Where a medium-voltage cable's earthed screen is cut off, the field crowds at the edge. This part carries the earthed surface on from there and leads it away from the core.

All sizes are from the lower end of the connector's leg, upward. The core is 28 to 31 mm across, and its screen ends at 14 mm. Your part is moulded into the lower end of an insulating EPDM sleeve, 26 mm inside and 42.7 outside, and both slide over the core together. The leg has a conductive entry, 54 across up to 8 mm, which must earth your part. Above 8 mm the bore round your part is insulating, and a 30 degree funnel narrows it to 42.5 at 18 mm.

It sees 125 kV impulse. The sleeve's rubber has to fill every corner against your part without a void. Yearly need: 60,000.

It must conduct, stretch with the sleeve and cure to it, so it is carbon-filled EPDM, injection moulded.

The bore is 26 mm, the same as the sleeve's, and lies on the core for about 25 mm. The screen's edge at 14 mm is then near the middle, with room for error either way. Above this contact the surface leaves the core at a tangent, with a radius of 3 mm, and flares at 27 degrees up to 38 mm. A slower flare would ease the field along the core, but it makes the wedge of insulating rubber under it longer and thinner, and that risks a void. The flare's end is 3 mm thick and rounded.

The tail is 56 mm across, 2 mm more than the entry, so it presses on the earthed wall. It tapers at 30 degrees like the funnel. The mould parts at the tail, which keeps flash off the flare.

CAD program (CadQuery, mm):

```python
"""Stress cone."""

from math import radians, tan
import cadquery as cq

STRETCH = 2
LEAD_IN = 1 / tan(radians(30))  # length of a lead-in for each mm of its rise
ENTRY_D = 54
ENTRY_DEPTH = 8
LEG_BORE = 42.5
FUNNEL_END = ENTRY_DEPTH + LEAD_IN * (ENTRY_D - LEG_BORE) / 2
ADAPTER_D = LEG_BORE + 0.2  # the cable swells it, until it is 1.5 to 3.5 tight in the leg
ADAPTER_BORE = 26
TAIL_D, TAIL_ROUND = ENTRY_D + STRETCH, 2
FLARE_END, FLARE_TIP = 38, 3
FLARE_ANGLE, FLARE_R = 27, 3  # the flare opens quickly, so that the wedge of rubber under it is short, and fills without a void


def profile(*corners):
    """A half section through corners (radius, along, rounding)."""
    points = [(r, along, 0) for r, along, _ in corners]
    outline = cq.Sketch().face(cq.Wire.makePolygon(points, close=True))
    for point, (_, _, rounding) in zip(points, corners):
        outline = outline.vertices(cq.selectors.NearestToPointSelector(point)).fillet(rounding).reset()
    return outline


def turned(*corners):
    """The solid of revolution of that half section."""
    return cq.Workplane("XZ").placeSketch(profile(*corners)).revolve(360, (0, 0, 0), (0, 1, 0))


def stress_cone_outline():
    """Lies on the cable's screen, and leaves the core at a tangent past its cut edge; the tapered tail presses on the leg's conductive entry."""
    r, bore, tail = ADAPTER_D / 2, ADAPTER_BORE / 2, TAIL_D / 2
    start = FLARE_END - (r - FLARE_TIP - bore) / tan(radians(FLARE_ANGLE))
    return [(bore, 0, TAIL_ROUND), (tail, 0, TAIL_ROUND), (tail, FUNNEL_END - LEAD_IN * (tail - r), 3), (r, FUNNEL_END, 5),
            (r, FLARE_END, 1.2), (r - FLARE_TIP, FLARE_END, 2), (bore, start, FLARE_R)]


result = turned(*stress_cone_outline())
```
